- Pulls a spring pack together to balance a robot's arm.
- Datum: centre of the crank pin that the rod's eye swings on; distances run back along the rod.
- Eye: its flat shoulder lies at 72 mm, with an M24 thread running toward the pin, at most 40 mm deep.
- Spring piston: M24 thread right through, from 590 to 620 mm.
- Between them the rod slides in two plain bushes of 40.04 mm bore, 40 mm long and about 140 mm apart, behind a rubber wiper.
- Stroke: 212 mm.
- Pull: 17 to 30 kN, changing with every arm movement. Side load on the bushes: up to 1.2 kN.
- Dust and splashes reach the outer end.
- One per robot, 1,000 robots a year.

The rod only pulls, so buckling plays no part. The bushes set its diameter and the threads set its strength. It is turned from C45 bar, 576 mm long, with M24 at both ends.

The weakest section is the 20 mm undercut behind each thread: 30,000 N / 314 mm² = 96 MPa. The pull never reverses, but it does vary, so each undercut has 1.5 mm corner radii. The undercuts also let the eye seat squarely on its shoulder and the piston thread run out cleanly.

The sliding length is ground to 39.92 mm and hard-chromed 0.02 mm thick. It finishes at 39.96 mm, with 0.08 mm of play in the bushes. The chrome resists the dust that gets past the wiper. The eye's end is 28 mm long with its undercut, which leaves room before the eye's bearing.

CAD program (CadQuery, mm):

```python
"""Balancer rod. The origin is the centre of the crank pin; z runs from the piston toward the eye, so the brief's distances are negative here."""

import cadquery as cq

PLAY = 0.04  # off a pilot's diameter
EDGE = 0.5  # chamfer of turned edges

ROD_D, EYE_SHOULDER, PISTON_FACE = 40, -72, -608
CHROME = 0.02  # thick, on the ground rod
PISTON_STEP = 6  # each step centres a spring
PISTON_BACK, PISTON_HUB = PISTON_FACE - 12, PISTON_FACE + 3 * PISTON_STEP

rod_r = (ROD_D - PLAY - 2 * CHROME) / 2
end_r = 24 / 2
eye_end = EYE_SHOULDER + 28
grooves = [(20, PISTON_HUB - 6, PISTON_HUB, 1.5), (20, EYE_SHOULDER, EYE_SHOULDER + 6, 1.5)]  # (diameter, from, to, corner radius)

result = (
    cq.Workplane("XZ")
    .polyline([
        (0, PISTON_BACK),
        (end_r - EDGE, PISTON_BACK),
        (end_r, PISTON_BACK + EDGE),
        (end_r, PISTON_HUB),
        (rod_r - EDGE, PISTON_HUB),
        (rod_r, PISTON_HUB + EDGE),
        (rod_r, EYE_SHOULDER - EDGE),
        (rod_r - EDGE, EYE_SHOULDER),
        (end_r, EYE_SHOULDER),
        (end_r, eye_end - EDGE),
        (end_r - EDGE, eye_end),
        (0, eye_end),
    ])
    .close()
    .revolve(360, (0, 0), (0, 1))
)

for d, low, high, corner in grooves:
    groove = (
        cq.Workplane("XZ")
        .moveTo(d, low)
        .lineTo(d / 2 + corner, low)
        .tangentArcPoint((-corner, corner), relative=True)
        .lineTo(d / 2, high - corner)
        .tangentArcPoint((corner, corner), relative=True)
        .lineTo(d, high)
        .close()
        .revolve(360, (0, 0), (0, 1))
    )
    result = result.cut(groove)
```
